An air cylinder that presses food cubes with 740 N stands on this plate and overhangs its supports. From the cylinder's axis, four spacers of 16 mm lie under the plate at 38 and 74 mm to the left and 45 mm to either side, each with a 12 mm spigot 2.5 mm long and an M8 screw from above; the cylinder's 30 mm nose reaches 18 mm down, plain for the first 6 mm and then threaded for a nut 10 mm high; and a bush of 10 mm outside diameter for a guide pin sits 32 mm in front. The punch works about 120 mm below the plate with only 0.3 mm of clearance a side in its die, so tilt matters more than strength; the shop builds five a year.

The nose sets the upper limit: 18 mm less a 10 mm nut leaves 8 mm of plate. The tilt asks for all of it. Taken as a beam 106 mm wide that rests on both rows of spacers, 36 mm apart, and overhangs the inner row by 38 mm, an 8 mm plate tilts by 740 x 38 x (38 / 2 + 36 / 3) / (193,000 x 4,520) = 0.0010, which moves the punch 0.12 mm. A 5 mm plate would tilt four times as far and use up the clearance. Stress at the inner spacers is only about 32 MPa.

The blank is laser-cut from 304 and narrows toward the free end. A laser edge isn't good enough to place the punch, so the nose bore (30.05 mm), the four spacer seats and the bush seat are finished in one set-up. The spacer seats are 12 mm across and 3 mm deep in the underside, each round a 9 mm screw hole. Three more holes of 6 mm are left free.

CAD program (CadQuery, mm):

```python
"""Press plate."""

import cadquery as cq

LEAD = 0.3
SPACER_SPIGOT = 12
SEAT_DEPTH = 3
CLEAR = {3: 3.4, 4: 4.5, 5: 5.5, 6: 6.6, 8: 9}
DIAL_X, DIAL_Y = -44, 72
DIE_R = 45
PILOT_OFF = 32
PRESS_X = DIAL_X - DIE_R
CHEEK_X = -145
CHEEK_SCREW = (18, 45)
PRESS_PLATE_T = 8
PRESS_PLATE = [(-85, -53), (2, -53), (30, -7), (30, 7), (2, 53), (-85, 53)]
NOSE_D = 30
NOSE_BORE = NOSE_D + 0.05


def corners(x, y):
    return [(-x, -y), (x, -y), (x, y), (-x, y)]


def bored(d, depth):
    """A bored seat along +z, with its lead-in."""
    return (
        cq.Workplane("XZ")
        .polyline([(0, 0), (d / 2 + LEAD, 0), (d / 2, LEAD), (d / 2, depth), (0, depth)])
        .close()
        .revolve(360, (0, 0), (0, 1))
    )


CHEEK_BOLTS = [(CHEEK_X + x, DIAL_Y + y) for x, y in corners(*CHEEK_SCREW)]
PILOT_BUSH_SEAT, PRESS_SPARE_D = 10, 6
PRESS_PLATE_SCREWS = [(x - PRESS_X, y - DIAL_Y) for x, y in CHEEK_BOLTS]
PRESS_SPARE_HOLES = [(CHEEK_X - PRESS_X, -36), (CHEEK_X - PRESS_X, 36), (-20, -34)]

plate = (
    cq.Workplane("XY")
    .polyline(PRESS_PLATE)
    .close()
    .extrude(PRESS_PLATE_T)
    .edges("|Z")
    .fillet(2)
    .pushPoints([(0, 0)])
    .circle(NOSE_BORE / 2)
    .cutThruAll()
    .pushPoints(PRESS_PLATE_SCREWS)
    .circle(CLEAR[8] / 2)
    .cutThruAll()
    .pushPoints([(0, -PILOT_OFF)])
    .circle(PILOT_BUSH_SEAT / 2)
    .cutThruAll()
    .pushPoints(PRESS_SPARE_HOLES)
    .circle(PRESS_SPARE_D / 2)
    .cutThruAll()
)

seat = bored(SPACER_SPIGOT, SEAT_DEPTH)
for x, y in PRESS_PLATE_SCREWS:
    plate = plate.cut(seat.translate((x, y, 0)))

result = plate
```
